Adapter between a servomotor and the strain wave reducer of a robot's elbow. Datum: reducer's rear face z = 0, common axis.
- Reducer: 53 mm spigot, 2 high; 79 mm flange; six M4 screws on 71, first at 30°, pass through it into the frame. An O-ring in its rear face, 55 x 1.5, seals against the adapter.
- Motor: face at z 12, pilot 30 mm and 2.5 high, two M4 on 46 at 135° and 315°. The two must be coaxial.
- Grease fills the reducer and must not get out past the motor.
- Two sheet legs carrying a roof panel stand at z 12, with M3 screws at (±7, ±27).
- A neighbouring motor's plate overhangs from x 28.5, underside at z 11. One of its motor's screws sticks out below, to z 10, near (33, -16).
- The pit around it is 80 mm across.
- Peak torque of the joint: 33 N m, through the six screws.
- 1,000 a year.

Coaxial pilots decide the process: I turn the 53 mm recess, the 30 mm bore and the rim in one chucking, from 6061 bar. Holes and seal groove follow on the mill.

The motor's face fixes the height at 12 mm, but only a 62 mm boss needs it. The rim is 5 mm thick, so the M4 heads end at z 9, 2 mm under the neighbour's plate and 1 mm under the screw end that sticks out of it. That plate also reaches over the edge of the boss, so from x 26 outward I mill a step down to z 10 and keep 1 mm of air.

The motor's threads lie right over the grease. The recess leaves 9.8 mm of metal there, so I make them blind: 6.1 mm of thread, with the drill stopping at 8.2. A groove for a 1.5 mm O-ring round the motor's pilot closes the way out under its flange, and the motor's own seal the one along its shaft. The legs' M3 threads are also blind, 6 mm deep, in the boss.

CAD program (CadQuery, mm):

```python
"""Elbow flange."""

import math
import cadquery as cq

PITCH = {3: 0.5, 4: 0.7, 5: 0.8, 6: 1, 8: 1.25}  # ISO 261 coarse threads
CLEAR = {3: 3.4, 4: 4.5, 5: 5.5, 6: 6.6, 8: 9}  # ISO 273 clearance holes
LEAD_IN = 0.5  # chamfer of bores, spigots and shaft ends
RUN_OUT = 3  # pitches that the core goes past a blind thread


def polar(r, degrees):
    return r * math.cos(math.radians(degrees)), r * math.sin(math.radians(degrees))


def bolt_circle(d, count, start=0):
    return [polar(d / 2, start + k * 360 / count) for k in range(count)]


def grid(us, vs):
    return [(u, v) for u in us for v in vs]


def both(size):
    return -size, size


MOTOR_PILOT, MOTOR_SPOTS, MOTOR_SCREW = 30, bolt_circle(46, 2, 45), 4
ELBOW_FLANGE, ELBOW_PILOT, ELBOW_SPOTS, ELBOW_SCREW = 79, 53, bolt_circle(71, 6, 30), 4
ELBOW_ADAPTER = 12  # thickness of the flange between reducer and motor
SPIGOT = 2
CORD, GROOVE_WIDTH, GROOVE_DEPTH = 1.5, 2.1, 1.15  # ISO 3601 face seals
LEG_FOOT_SPOTS = grid(both(7), [27])
LEG_TAP_SPOTS = [(x, s * y) for s in (1, -1) for x, y in LEG_FOOT_SPOTS]
ELBOW_FLANGE_RIM, ELBOW_FLANGE_BOSS, ELBOW_MOTOR_THREAD = 5, 62, 6.1
ELBOW_STEP_X, ELBOW_STEP_Z = 26, 10  # a step in that flange clears the roll motor's plate


def flange_profile():
    """The flange centres on the reducer's pilot (H7) and takes the motor's pilot (H7)."""
    r, pilot, bore, top = ELBOW_FLANGE / 2 - 0.02, ELBOW_PILOT / 2, MOTOR_PILOT / 2, ELBOW_ADAPTER
    boss = ELBOW_FLANGE_BOSS / 2
    rim = [(r, ELBOW_FLANGE_RIM), (boss, ELBOW_FLANGE_RIM)]
    outside = [(r - LEAD_IN, 0), (r, LEAD_IN), *rim, (boss, top - LEAD_IN), (boss - LEAD_IN, top)]
    return outside + [(bore + LEAD_IN, top), (bore, top - LEAD_IN), (bore, SPIGOT + 0.2), (pilot, SPIGOT + 0.2), (pilot, LEAD_IN), (pilot + LEAD_IN, 0)]


def blind_threads(body, spots, d, depth):
    """Cuts threads in the top face. A blind thread is drilled deeper by its run-out."""
    return (
        body.copyWorkplane(cq.Workplane("XY", origin=(0, 0, ELBOW_ADAPTER)))
        .pushPoints(spots)
        .hole(d, depth)
        .pushPoints(spots)
        .hole(d - PITCH[d], depth + RUN_OUT * PITCH[d])
    )


flange = cq.Workplane("XZ").polyline(flange_profile()).close().revolve(360, (0, 0, 0), (0, 1, 0))

step = (
    cq.Workplane("XY")
    .box(ELBOW_FLANGE, ELBOW_FLANGE, ELBOW_ADAPTER, centered=(False, True, False))
    .translate((ELBOW_STEP_X, 0, ELBOW_STEP_Z))
)
flange = flange.cut(step)

# The O-ring under the motor keeps the reducer's grease in
seal_bore = MOTOR_PILOT + 3
flange = (
    flange.copyWorkplane(cq.Workplane("XY", origin=(0, 0, ELBOW_ADAPTER)))
    .circle((seal_bore + CORD + GROOVE_WIDTH) / 2)
    .circle((seal_bore + CORD - GROOVE_WIDTH) / 2)
    .cutBlind(-GROOVE_DEPTH)
)

flange = (
    flange.copyWorkplane(cq.Workplane("XY", origin=(0, 0, ELBOW_FLANGE_RIM)))
    .pushPoints(ELBOW_SPOTS)
    .hole(CLEAR[ELBOW_SCREW], ELBOW_FLANGE_RIM)
)

# The elbow motor's threads lie over the reducer's grease, so they are blind
flange = blind_threads(flange, [(-y, x) for x, y in MOTOR_SPOTS], MOTOR_SCREW, ELBOW_MOTOR_THREAD)
flange = blind_threads(flange, LEG_TAP_SPOTS, 3, 6)

result = flange
```
